- Insulates one phase where it leaves a sealed gas tank for a plug-on cable connector: 12 kV, tested with 42 kV for a minute and 75 kV impulse.
- Datum: the bushing's axis and the outer face of the tank's seat, outward positive.
- Connector: EN 50181 type C cone, 56 mm at 32 to 46 mm at 122, with a 70 mm collar behind it.
- Copper core: 25 mm, from -74 to 123, with two grooves. Joints clamp on both ends.
- Brass sheet ring: 46 mm outside, 0.8 mm thick, from -14 to 32. Its tab, at 9, reaches 55 mm from the axis and feeds a voltage indicator.
- Seat: 10 mm thick, 64 mm bore; the bushing enters from outside. Gasket ring 73/83 mm, squeezed from 2.5 to 2 mm.
- Clamp plate: 72 mm bore, back face at 16; M8 screws 51.3 mm from the axis.
- Barrier sheet: 44.2 mm hole, from -66 to -63.
- 2,700 a year.

Epoxy is formed round the core and the brass ring by pressure gelation, because an air gap against live metal would start discharges. The resin fills the core's grooves, which locks the core and lengthens the leak path. It stops 3 mm short of the core's inner end and 1 mm short of the outer one, so both joints clamp on copper.

Between core and brass ring lie 22.2 - 12.5 = 9.7 mm of resin, or 7.7 kV/mm on average at 75 kV.

Everything behind the seat's face is at most 62 mm across, to pass the 64 mm bore. Two sheds lengthen the surface path there, and the inner one is also the stop for the barrier. The mould parts in a plane through the axis, so the sheds need no slides.

The 92 mm flange covers the gasket and clears the screws by 1.3 mm. A 72 mm step inside the gasket lands on the seat and limits the squeeze to 0.5 mm. The collar keeps the connector 16 mm in front of the flange, which leaves room for the clamp.

The part in CadQuery (millimetres):

```python
"""Cable bushing."""

from math import cos, radians, sin
import cadquery as cq

STEP_Y = 320
POLE_PITCH = 150
PHASES_Y = (530 - POLE_PITCH, 530, 530 + POLE_PITCH)
BAR_T = 8
BUS_RING = (83, 73)
GASKET, FLANGE, SEAT_T = 2, 14, 10
CONE_C = (46, 56, 90, 70)  # EN 50181 outer cone C: tip, foot, length, collar
CONE_FOOT = 32
BUSHING_CORE = 25
CABLE_SEAT_Y = STEP_Y - SEAT_T
BUSHING_STOP = BUS_RING[1] - 1
SCREEN_D, SCREEN_T, SCREEN_Z, TAP_TAB = 46, 0.8, (-14, 32), (6.3, 55)


def turn(points):
    """Revolves a half section of (diameter, z) about z."""
    section = cq.Workplane("XZ").polyline([(d / 2, z) for d, z in points]).close()
    return section.revolve(360, (0, 0, 0), (0, 1, 0))


CONE_TIP = CONE_FOOT + CONE_C[2]
CORE_END = CABLE_SEAT_Y - PHASES_Y[0] - BAR_T / 2
CLAMP_Z = GASKET + FLANGE


def cable_core():
    """Two grooves key it gas-tight in the resin."""
    grooves = [point for z in (CORE_END + 30, CONE_TIP - 46) for point in ((BUSHING_CORE, z), (21, z), (21, z + 6), (BUSHING_CORE, z + 6))]
    return turn([(0, CORE_END), (BUSHING_CORE - 1, CORE_END), (BUSHING_CORE, CORE_END + 0.5), *grooves, (BUSHING_CORE, CONE_TIP + 0.5),
                 (BUSHING_CORE - 1, CONE_TIP + 1), (0, CONE_TIP + 1)])


def make_cable_bushing():
    """EN 50181 outer cone, type C."""
    tip, foot, _, collar = CONE_C
    sheds = [point for z in (-58, -42) for point in ((44, z - 5), (62, z - 3), (62, z + 3), (44, z + 5))]
    body = turn([(0, CORE_END + 3), (42, CORE_END + 3), *sheds, (46, -28), (62, -20), (62, 0), (BUSHING_STOP, 0), (BUSHING_STOP, GASKET), (92, GASKET),
                 (92, CLAMP_Z), (collar, CLAMP_Z), (collar, CONE_FOOT), (foot, CONE_FOOT), (tip, CONE_TIP), (0, CONE_TIP)])
    # rims of the sheds, then the lower end
    body = body.edges("%CIRCLE").filter(lambda e: e.Center().z < -30 and e.radius() > 30).fillet(2)
    body = body.faces("<Z").edges("%CIRCLE").fillet(2)
    return body.cut(cable_core()).cut(make_bushing_screen())


def make_bushing_screen():
    """Grades the field at the tank's wall; its tab is the capacitive tap for the live indicator."""
    r, middle, lead = SCREEN_D / 2, sum(SCREEN_Z) / 2, 4
    low, high = SCREEN_Z
    gap = (
        cq.Workplane("XY", origin=(0, 0, low))
        .polyline([(0, 0), (0, 2 * r), (2 * r * cos(radians(105)), 2 * r * sin(radians(105)))])
        .close()
        .extrude(high - low)
    )
    ring = cq.Workplane("XY", origin=(0, 0, low)).circle(r).circle(r - SCREEN_T).extrude(high - low).cut(gap)

    # bent tab, inside radius equal to the sheet's thickness
    tab = (
        cq.Workplane("XY", origin=(0, 0, middle - TAP_TAB[0] / 2))
        .moveTo(0, r - SCREEN_T)
        .lineTo(-lead + 2 * SCREEN_T, r - SCREEN_T)
        .tangentArcPoint((-lead, r + SCREEN_T), relative=False)
        .lineTo(-lead, TAP_TAB[1])
        .lineTo(-lead + SCREEN_T, TAP_TAB[1])
        .lineTo(-lead + SCREEN_T, r + SCREEN_T)
        .tangentArcPoint((-lead + 2 * SCREEN_T, r), relative=False)
        .lineTo(0, r)
        .close()
        .extrude(TAP_TAB[0])
    )
    return ring.union(tab)


result = make_cable_bushing()
```
